An M8 tow eye is bolted through a round aluminium tube, 30 mm outside with 3 mm walls, and its clamp load of 6 kN must not flatten the tube. Design the piece that carries this load between the eye's collar and the washer on the far side.

The tube has a 12 mm cross hole through both walls. Under the collar lies a saddle, 2 mm thick at the tube's crown, with a 12.2 mm bore. The collar must first press the saddle on to the tube, and only then land on your piece. The piece has to stay put when the bolt is out. It works in river water. We build 150 boats a year with two eyes each, so 300 pieces.

Tube and saddle together are 32 mm deep. I make the sleeve 31.9 long, so the collar closes the last 0.1 mm on the saddle before it meets the sleeve.

The bore is 8.4, to clear the M8 bolt. With 12 outside that leaves 58 mm² of metal, and 6 kN gives 104 MPa, or about 150 at the chamfered end, where 6061-T6 yields at 240. The same alloy as the tube also keeps a steel press fit out of the wet aluminium hole.

It is turned from bar, drilled and parted off. A knurl raises the outside to 12.05, which grips the 12 mm holes yet still passes the saddle's 12.2. A 0.5 mm chamfer at the leading end starts it straight. It is anodised.

CAD program (CadQuery, mm):

```python
"""Crush sleeve."""

import cadquery as cq

M8_RUN = 8.4
KNURL_TIGHT = 0.05
TUBE_D = 30
CRUSH_D, CRUSH_SHORT = 12, 0.1  # the eye's collar seats its saddle on the tube, and then lands on a pressed sleeve
SADDLE_T = 2
CRUSH_L = TUBE_D + SADDLE_T - CRUSH_SHORT

bore = M8_RUN
d = CRUSH_D
length = CRUSH_L

r = (d + KNURL_TIGHT) / 2

result = (
    cq.Workplane("XY")
    .circle(r)
    .circle(bore / 2)
    .extrude(length)
    .faces(">Z")
    .edges("%CIRCLE")
    .edges(cq.selectors.RadiusNthSelector(-1))
    .chamfer(0.5)
)
```
